- The one place where a hanging robot's wiring meets its cables and where people free the brakes.
- Datum: plate centre, seen from outside; x right, y up.
- Body behind: a flat face 208 x 84 mm with an opening 176 x 50 mm. Eight M4 threads at x ±94 and ±32, y ±32. A soft gasket lies between.
- It carries:
  - a size 28 receptacle: flange 50.8 mm square, screws 39.7 mm apart, 41 mm body behind
  - a size 22 receptacle: 41.3, 31.8 and 32 mm
  - three 16 mm push buttons with 18 mm heads
  - a 20 mm battery holder with a 24 mm cap
  - an M5 earth stud
- Hung cables pull on it, and damp cloths wipe it. It must be earthed on bare metal.
- 150 a year.

The plate is flat and full of holes, so laser cutting makes its outline and holes in one pass with no tool. The eight M3 holes are drawn at the thread's 3 mm; they must be cut at 2.5 mm and tapped afterwards. Stainless 304 needs no paint, which leaves bare metal for the earth stud and nothing to wear off round the buttons. It is 3 mm thick, enough for M3 threads that hold the receptacles without loose nuts.

At 200 x 78 mm it covers the opening by 12 mm at the ends and 14 mm above and below, with the eight screws in that border.

The larger receptacle sits at x −62 and the smaller at −7, which leaves 9 mm between their flanges. The buttons stand in a row at y −14, 24 mm apart, so their heads have 6 mm between them. The battery holder and the earth stud are above the row. The holder's nut behind the plate, 24 mm across flats, is held with a flat upward while the holder is turned tight. Its top is then at y 24, 1 mm inside the opening; a corner upward would reach y 25.9 and foul the edge. The receptacles' clearance holes are 1 mm larger than the bodies behind.

Each button frees the brake of one arm, which then drops, so a wrong press can hurt someone, and without marks the three look alike. So the plate is laser marked after cutting: the arm's number, 4 mm high, under each button, 1 to 3 from the left, and "BRAKE - ARM DROPS" in 3 mm letters below the numbers. The numbers are centred at y −26. The warning is about 43 mm long and centred at x 63, y −32, in the 54 mm between two screw heads; under the middle button it would run into one of them. The numbers help only if the arms bear them too, so the arms' designer is asked to mark each arm with its own, 20 mm high.

The part in build123d (millimetres):

```python
"""Connector plate."""

from types import SimpleNamespace
from build123d import *

CLEAR = {3: 3.4, 4: 4.5, 5: 5.5, 6: 6.6, 10: 11}
PANEL = (200, 78)
PANEL_T = 3
PANEL_SCREWS = [(x, y) for x in (-94, -32, 32, 94) for y in (-32, 32)]
EARTH_STUD = (44, 12)
POWER = SimpleNamespace(x=-62, flange=50.8, square=39.7, shell=44.5, rear=41, pins=22)  # MIL-5015, shell 28
FEEDBACK = SimpleNamespace(x=-7, flange=41.3, square=31.8, shell=35, rear=32, pins=19)  # MIL-5015, shell 22
BUTTONS = [(x, -14) for x in (28, 52, 76)]  # laser marked 1, 2 and 3 at y -26, and "BRAKE - ARM DROPS" at (63, -32)
BUTTON_D = 16
HOLDER_AT = (72, 12)  # its nut has a flat upward, to clear the opening behind
HOLDER_D = 20


def panel_plan():
    with BuildSketch() as plan:
        RectangleRounded(*PANEL, 6)
        with Locations(*PANEL_SCREWS):
            Circle(CLEAR[4] / 2, mode=Mode.SUBTRACT)
    return plan.sketch


def flange_screws(socket):
    return [(socket.x + x * socket.square / 2, y * socket.square / 2) for x in (-1, 1) for y in (-1, 1)]


with BuildPart() as plate:
    with BuildSketch():
        add(panel_plan())
        with Locations(EARTH_STUD):
            Circle(CLEAR[5] / 2, mode=Mode.SUBTRACT)
        for socket in (POWER, FEEDBACK):
            with Locations((socket.x, 0)):
                Circle(socket.rear / 2 + 0.5, mode=Mode.SUBTRACT)
            with Locations(*flange_screws(socket)):
                Circle(1.5, mode=Mode.SUBTRACT)  # M3 thread, drawn at 3 mm: cut 2.5 and tap
        with Locations(*BUTTONS):
            Circle(BUTTON_D / 2 + 0.15, mode=Mode.SUBTRACT)
        with Locations(HOLDER_AT):
            Circle(HOLDER_D / 2 + 0.15, mode=Mode.SUBTRACT)
    extrude(amount=PANEL_T)

result = plate.part
```
